This is the foot of a 290 kg welding robot, 1,000 a year; it carries the turning reducer, takes a tilting peak of 3,200 N m, lets cables in from behind and serves as the crane's lifting point. Measured from the turning axis at floor level, x forward, it meets four M16 floor screws on a 300 mm square, two 12 mm dowels at y ±138, the reducer's 210 mm carrier at z 157 (nine M12 screws from below on a 150 mm circle, in threes 22° apart), and a cable pipe at z 150 with 70 mm spigot, 100 mm flange and four M4 on 84 mm. A 27 mm stop pin at x 152, z 160, held down by two M8 at y ±26, takes 19 kN at z 225, and a 232 × 104 mm connector panel on six M5 screws is centred at x −166, z 78. A seventh M5, at y −54, z 123, takes the protective earth. Inside, two 36 mm clips hold the cables under a shelf at z 47, by M6 screws at x 64, y 53 and x 49, y 64. A sheet tray of 316 × 256 mm, 1.9 mm thick, closes the sole on four M4, at x −130, y ±123 and x 110, y ±101.

The shape is a flared box with a thick roof, open below and behind, so I sand-cast it in ductile iron, EN-GJS-500-7, over a core. Weight does no harm in a part that stands still. The walls are about 9 mm, and the front one thickens to 14 mm under the roof. The roof is 24 mm thick under the reducer and is spot-faced from below for the M12 heads.

The tilting peak alone puts 3,200/(2 × 0.3) = 5.3 kN on each of two floor screws, so the corners are 64 mm pads, 20 mm thick, on a 15 mm plate. Three edges of the sole are relieved by 3 mm between the corners. The part still bears on more than its corners: a strip 21 mm wide inside each side relief and the whole back edge stand on the floor too, so it wants a flat floor plate. The pads also hold four M12 threads for lifting eyes.

A lug flares out of the front wall under the stop pin, with a socket 50 mm deep, so that the pin's bending goes into the casting and not into two M8 screws. A socket of 25 mm is too short: 19 kN, 65 mm above the mouth, would press there with 19,000 × (4 × 25 + 6 × 65)/(27 × 25²) = 552 N/mm², over twice the tensile strength of common grey iron, and could split the lug. At 50 mm it is 19,000 × (4 × 50 + 6 × 65)/(27 × 50²) = 166 N/mm², about half the 320 N/mm² at which the ductile iron yields. The front wall alone would leave 6 mm of iron between the socket's lower end and the room inside, so a boss there makes it 12 mm. The stop pin's designer is asked for a pin 120 mm long, 25 mm more than the short socket takes, with 50 mm of it in the casting. Machined faces carry 3 mm of stock.

CAD program (build123d, mm):

```python
"""Base."""

import functools
import math
from collections import namedtuple
from build123d import *

PITCH = {3: 0.5, 4: 0.7, 5: 0.8, 6: 1, 8: 1.25, 10: 1.5, 12: 1.75, 14: 2, 16: 2}
CLEARANCE = {3: 3.4, 4: 4.5, 5: 5.5, 6: 6.6, 8: 9, 10: 11, 12: 13.5, 16: 18}
DRAFT = 1.5  # degrees, on castings and mouldings
STOCK = 3  # on cast faces that are machined
SEAT_PLAY = 0.1  # added to the bore of milled seats of over 100, so that the spigot slides in
POINTED = 25  # the largest pointed drill and reamer; larger holes take a flat drill and the boring head
CENTRE = [(0, 0)]


def facing(way, x=0, y=0, z=0):
    """A plane through the point that looks along a named axis. Its sketch x is the link's x, or y on the X planes."""
    normal = Vector(*(float(way[0] + "1") * (way[1] == axis) for axis in "XYZ"))
    return Plane((x, y, z), x_dir=(0, 1, 0) if way[1] == "X" else (1, 0, 0), z_dir=normal)


def polar(radius, angle):
    return radius * math.cos(math.radians(angle)), radius * math.sin(math.radians(angle))


def circle_of(count, diameter, start=0):
    return [polar(diameter / 2, start + 360 * k / count) for k in range(count)]


def grid(xs, ys):
    return [(x, y) for x in xs for y in ys]


def oblong(x0, x1, y0, y1, r):
    """The corner circles of a rounded rectangle."""
    return [(x0 + r, y0 + r, r), (x1 - r, y0 + r, r), (x1 - r, y1 - r, r), (x0 + r, y1 - r, r)]


def belt(circles, plane=Plane.XY, inset=0):
    """The face inside a belt laid anticlockwise round circles (x, y, r); one with a negative r presses in from outside."""
    circles = [(Vector(x, y), r - inset) for x, y, r in circles]
    normals = [math.degrees(math.atan2((b - a).Y, (b - a).X) - math.acos((ra - rb) / (b - a).length)) for (a, ra), (b, rb) in zip(circles, circles[1:] + circles[:1])]
    edges = []
    for k, (centre, r) in enumerate(circles):
        come, go, (after, after_r) = normals[k - 1], normals[k], circles[(k + 1) % len(circles)]
        turn = (go - come) % 360 if r > 0 else -((come - go) % 360)
        edges.append(Edge.make_three_point_arc(*(centre + Vector(polar(r, a)) for a in (come, come + turn / 2, go))))
        edges.append(Edge.make_line(centre + Vector(polar(r, go)), after + Vector(polar(after_r, go))))
    return plane * Face(Wire(edges))


def slab(circles, plane, up, down=0, edges=(0, 0), draft=DRAFT, inset=0):
    """A belt outline drawn out to each side of a plane with draft, with its upper and lower edges rounded."""
    with BuildPart() as part:
        for length, way, edge in ((up, 1, edges[0]), (down, -1, edges[1])):
            if length:
                far = belt(circles, plane.offset(way * length), inset + length * math.tan(math.radians(draft)))
                loft([belt(circles, plane, inset), far], ruled=True) if draft else extrude(belt(circles, plane, inset), length, dir=plane.z_dir * way)
            if edge:
                fillet(part.edges().group_by(Axis(plane.origin, plane.z_dir * way))[-1], edge)
    return part.part


def block(x0, x1, y0, y1, z0, z1):
    return Solid.make_box(x1 - x0, y1 - y0, z1 - z0, Plane((x0, y0, z0)))


def rod(d, plane, length):
    return Solid.make_cylinder(d / 2, length, plane)


def turned(profile, plane=Plane.XY):
    """A profile of (radius, height) revolved about the plane's normal."""
    with BuildPart() as part:
        with BuildSketch(Plane(plane.origin, x_dir=plane.x_dir, z_dir=-plane.y_dir)):
            Polygon(*profile, align=None)
        revolve(axis=Axis(plane.origin, plane.z_dir))
    return part.part


def stepped(start, outside, inside=(), edge=0.4):
    """A turned profile from steps (diameter, up to) or cones (diameter, diameter, up to). Its square corners get a lead-in chamfer, save at small drilled holes."""
    def side(steps):
        starts = [start] + [step[-1] for step in steps]
        return [point for step, z in zip(steps, starts) for point in ((step[0] / 2, z), (step[-2] / 2, step[-1]))]

    points = side(outside) + side(inside or [(0, outside[-1][-1])])[::-1]
    points = [Vector(p) for k, p in enumerate(points) if p != points[k - 1]]
    points = [p for k, p in enumerate(points) if p.X or points[k - 1].X or points[(k + 1) % len(points)].X]
    profile = []
    for before, here, after in zip(points[-1:] + points, points, points[1:] + points[:1]):
        come, go = here - before, after - here
        square = edge and here.X > 4 * (come.Y < 0 or go.Y < 0) and come.normalized().cross(go.normalized()).Z > 0.999 and min(come.length, go.length) > 2.2 * edge
        profile += [here - come.normalized() * edge, here + go.normalized() * edge] if square else [here]
    return [(round(p.X, 4), round(p.Y, 4)) for p in profile]


Cut = namedtuple("Cut", "kind plane spots size depth more")


def drilled(plane, spots, d, depth):
    return Cut("drill", plane, spots, d, depth, 0)


def cleared(plane, spots, screw, depth):
    return drilled(plane, spots, CLEARANCE[screw], depth + 0.5)


def tapped(plane, spots, size, depth, spare=3):
    """Threads of that depth, drilled so many pitches deeper."""
    return Cut("tap", plane, spots, size, depth, depth + spare * PITCH[size])


def reamed(plane, spots, d, depth):
    return Cut("ream", plane, spots, d, depth, depth + 1)


def bored(plane, d, depth, spots=CENTRE, lead=0):
    """A round pocket. With a lead-in chamfer it is a seat that fits."""
    return Cut("bore", plane, spots, d, depth, lead)


def pocketed(plane, circles, depth):
    return Cut("pocket", plane, CENTRE, circles, depth, 0)


def faced(plane, x0, x1, y0, y1, stock=2 * STOCK):
    """All that stands above the plane within these bounds is milled off."""
    return Cut("face", plane.offset(stock), CENTRE, (x0, x1, y0, y1), stock, 0)


def slotted(plane, start, end, width, depth):
    return Cut("slot", plane, CENTRE, (start, end), depth, width)


def zero_line(plane, start, end):
    """A witness mark. It points at its fellow on the next link when the axis stands at zero."""
    return slotted(plane, start, end, 1.2, 0.6)


def sealed_seat(plane, d, depth, cord, spots=CENTRE):
    """A seat for a spigot, with a step at its mouth that squeezes an O-ring by a fifth."""
    return [bored(plane, d + 2.8 * cord, 0.8 * cord, spots), bored(plane.offset(-0.8 * cord), d, depth - 0.8 * cord, spots, lead=0.3)]


def pilot_d(cut):
    """The drill that goes before a tap or a reamer."""
    return {"tap": round(cut.size - PITCH.get(cut.size, 0) + 0.01, 1), "ream": round(cut.size, 1) - (0.2 if cut.size <= 13 else 0.5)}.get(cut.kind, cut.size)


def cutters(cuts):
    """The solids that these features take away. Drills up to 25 leave a point of 140 degrees."""
    solids = []
    for cut in cuts:
        kind, plane, spots, size, depth, more = cut
        if kind == "face":
            shape = block(*size, -depth, 0)
        elif kind == "pocket":
            shape = Solid.extrude(belt(size), (0, 0, -depth))
        elif kind == "slot":
            shape = Solid.extrude(belt([(x, y, more / 2) for x, y in size]), (0, 0, -depth))
        elif kind == "groove":
            shape = turned(stepped(-depth, [(size + more, 0)], [(size - more, 0)], edge=0)).solid()
        else:
            r = size / 2
            pilot = pilot_d(cut) / 2
            point = pilot * math.tan(math.radians(20)) * (2 * pilot <= POINTED)
            if kind == "bore":
                wall = [(r + more, 0), (r, -more)][:2 if more else 1] + [(r, -depth), (0, -depth)]
            elif kind == "drill":
                wall = [(r, 0), (r, -depth), (0, -depth - point)]
            else:
                wall = [(r, 0), (r, -depth), (pilot, -depth), (pilot, -more), (0, -more - point)]
            shape = turned([(0, 0), *wall]).solid()
        solids += [shape.moved(plane.location * Pos(x, y)) for x, y in spots]
    return solids


Gear = namedtuple("Gear", "module teeth z0 z1")
Sheet = namedtuple("Sheet", "thickness outline holes bends")
J1_CLIP = 36
CLIP_LEG = 11
CLIP_PITCH = 19
CLIP_SCREW = 14


def clip_spots(d):
    """The screws of a pair; the bundle lies along x."""
    return grid((-CLIP_PITCH / 2, CLIP_PITCH / 2), (d / 2 + CLIP_LEG,))


def clip_holes(face, d, depth=CLIP_SCREW):
    return tapped(face, clip_spots(d), 6, depth)


Reducer = namedtuple("Reducer", "carrier length bore nose flange flange_z0 flange_z1 spigot spigot_z case_circle case_count case_angle case_screw grip bolt_circle bolt_spread bolt crank sun spur pins seal dowel dowel_circle")
J1_REDUCER = Reducer(210, 70, ((104, 4), (72, 56), (92, 58), (100, 70)), 272, 272, 6, 75, 226, 81, 250, 12, 5, 10, 34, 150, 22, 12, 24, Gear(1.5, 70, 71, 83), Gear(1.5, 35, 72, 82), 68, 116, None, None)
CORD = 2
PILOT = 3  # how deep a carrier sits in its link


def carrier_spots(unit):
    return [polar(unit.bolt_circle / 2, group + k * unit.bolt_spread) for group in (0, 120, 240) for k in (-1, 0, 1)]


BASE_SIDE, ANCHOR_PITCH, FOOT_HEIGHT, BASE_TOP, BASE_DECK = 343, 300, 20, 160, 135
BASE_BACK = -166
ANCHOR_SPOTS = grid(*[(-ANCHOR_PITCH / 2, ANCHOR_PITCH / 2)] * 2)
LIFT_SPOTS = grid((-124, 124), (-155, 155))  # the folded robot is slung by four eyebolts DIN 580 M12, 240 kg each aslant; their eyes of 54 turn clear of the wall, and they come out before the anchor bolts go in
FOOT_RELIEFS = [oblong(-104, 104, 150, 180, 10), oblong(-104, 104, -180, -150, 10), oblong(159, 189, -104, 104, 10)]  # three of the plate's edges stand off the floor between the feet; the back one bears
DATUM_SPOTS = [(0, -138), (0, 138)]  # for two dowels in the floor plate
BASE_LOW = [(-156, -116, 10), (62, -90, 40), (32, 0, 132), (62, 90, 40), (-156, 116, 10)]
BASE_HIGH = [(-153, -113, 10), (30, -86, 40), (9, 0, 128), (30, 86, 40), (-153, 113, 10)]
BASE_WALL = 9
J1_FACE = facing("+Z", z=BASE_TOP - PILOT)
PANEL_FACE = facing("-X", BASE_BACK, 0, 78)
PANEL_WINDOW = (212, 74)
PANEL_SPOTS, EARTH_SPOT = grid((-107, 0, 107), (-45, 45)), [(-54, -45)]
PIPE_SPOTS = circle_of(4, 84, 45)
PIPE_FOOT, PIPE_SPIGOT = BASE_TOP - 10, 70
STOP_FACE = facing("+Z", 152, 0, BASE_TOP)
STOP_SPOTS, STOP_SOCKET = [(0, -26), (0, 26)], (27, 50)  # the pin stands in a socket, deep enough in ductile iron for 19 kN at 65 above its mouth, and the plate holds it down
BASE_CLAMP = Plane((*polar(110, 48), 47), x_dir=(*polar(1, -36), 0), z_dir=(0, 0, -1))  # under a shelf, from which the harness rises in a wide spiral into the pipe
TRAY_FACE, TRAY_SPOTS = facing("-Z", z=4.5), [(x, side * y) for x, y in ((-130, 123), (110, 101)) for side in (-1, 1)]  # a tray, let into the sole, keeps the harness off the floor
BASE_TRAY = Sheet(1.9, [(-160, -128, 8), (156, -128, 110), (156, 128, 110), (-160, 128, 8)], [(x, y, 4.5) for x, y in TRAY_SPOTS], [])
TRAY_RECESS = [(x - math.copysign(r, x), y - math.copysign(r, y), r + 0.5) for x, y, r in BASE_TRAY.outline]
BASE_JIG_HOLES = [clip_holes(BASE_CLAMP, J1_CLIP)]
BASE_CUTS = [
    faced(facing("-Z"), -175, 175, -175, 175), cleared(facing("-Z"), ANCHOR_SPOTS, 16, FOOT_HEIGHT + 3), cleared(J1_FACE, carrier_spots(J1_REDUCER), 12, 26),
    bored(facing("-Z", z=BASE_DECK - 4), 22, 4, carrier_spots(J1_REDUCER)),
    faced(facing("+Z", z=BASE_TOP), -170, 190, -135, 135), bored(facing("+Z", z=BASE_TOP), J1_REDUCER.carrier + SEAT_PLAY, PILOT, lead=0.5),
    bored(J1_FACE, 100, 7, lead=0.5), *sealed_seat(facing("+Z", z=PIPE_FOOT), PIPE_SPIGOT, 5, CORD), tapped(facing("+Z", z=PIPE_FOOT), PIPE_SPOTS, 4, 8),
    bored(STOP_FACE, *STOP_SOCKET, lead=0.3), tapped(STOP_FACE, STOP_SPOTS, 8, 15),
    faced(PANEL_FACE, -123, 123, -58, 57, 10), tapped(PANEL_FACE, PANEL_SPOTS + EARTH_SPOT, 5, 15),
    tapped(facing("-Z"), LIFT_SPOTS, 12, FOOT_HEIGHT + 4), reamed(facing("-Z"), DATUM_SPOTS, 12, 8), *(pocketed(facing("-Z"), relief, 3) for relief in FOOT_RELIEFS),
    pocketed(facing("-Z"), TRAY_RECESS, TRAY_FACE.origin.Z), tapped(TRAY_FACE, TRAY_SPOTS, 4, 7), zero_line(facing("+Z", z=BASE_TOP), (-136, 0), (-156, 0))]


def base_shell(inset, z0, z1):
    """The flared body: round at the front, square at the back, with its upper back corners cut off."""
    with BuildPart() as part:
        loft([belt(BASE_LOW, Plane.XY.offset(z0), inset), belt(BASE_HIGH, Plane.XY.offset(z1), inset)], ruled=True)
        for side in (-1, 1):
            split(bisect_by=Plane((-168, side * 127, 118), z_dir=(-0.16, side * 0.75, 0.64)).offset(-inset), keep=Keep.BOTTOM)
    return part.part


@functools.cache
def base_form():
    half, pad = BASE_SIDE / 2, 64
    floor, foot = Plane.XY.offset(-STOCK), oblong(-half + 2, half - 4, -half + 10, half - 10, 24)
    with BuildPart() as part:
        add([base_shell(0, -STOCK, BASE_TOP + STOCK), rod(2 * BASE_SIDE, floor, FOOT_HEIGHT - 2)])
        fillet(part.faces().filter_by(Plane.XY).sort_by(Axis.Z)[1].inner_wires()[0].edges(), 8)
        add(slab(foot, floor, BASE_TOP + 10, draft=0, inset=3.4), mode=Mode.INTERSECT)
        add(slab(foot, floor, FOOT_HEIGHT - 2, edges=(2, 0)))
        for x, y in grid(*[(-half, half - pad)] * 2):
            add(slab(oblong(x, x + pad, y, y + pad, 18), floor, FOOT_HEIGHT + STOCK, edges=(2, 0)))
        add(slab(oblong(BASE_BACK - 6, -140, -122, 122, 6), floor, 137))  # the panel's pad
        loft([belt(oblong(100, 140, -12, 12, 8), Plane.XY.offset(75)), belt(oblong(90, 174, -50, 50, 22), Plane.XY.offset(109)),
              belt(oblong(90, 174, -50, 50, 22), Plane.XY.offset(BASE_TOP + STOCK), 1.5)], ruled=True)  # the stop's lug, at its full width down to the socket's floor
    return part.part


@functools.cache
def base_room():
    with BuildPart() as part:
        add(base_shell(BASE_WALL, -STOCK - 1, BASE_DECK - 2))
        add(slab(oblong(-19, 19, -45, 37, 8), BASE_CLAMP, 0, 12, draft=0), mode=Mode.SUBTRACT)
        add(rod(STOP_SOCKET[0] + 24, STOP_FACE.offset(-STOP_SOCKET[1] - 12), 40), mode=Mode.SUBTRACT)  # a boss keeps 12 of wall behind the stop's socket
        add(rod(66, Plane.XY.offset(100), BASE_TOP - 90))
        add(slab(oblong(*(s * v / 2 for v in PANEL_WINDOW for s in (-1, 1)), 12), PANEL_FACE, 12, 20, draft=0))
    return part.part


with BuildPart() as part:
    add(base_form())
    add(base_room(), mode=Mode.SUBTRACT)
    add(cutters(BASE_CUTS + BASE_JIG_HOLES), mode=Mode.SUBTRACT)

result = part.part
```
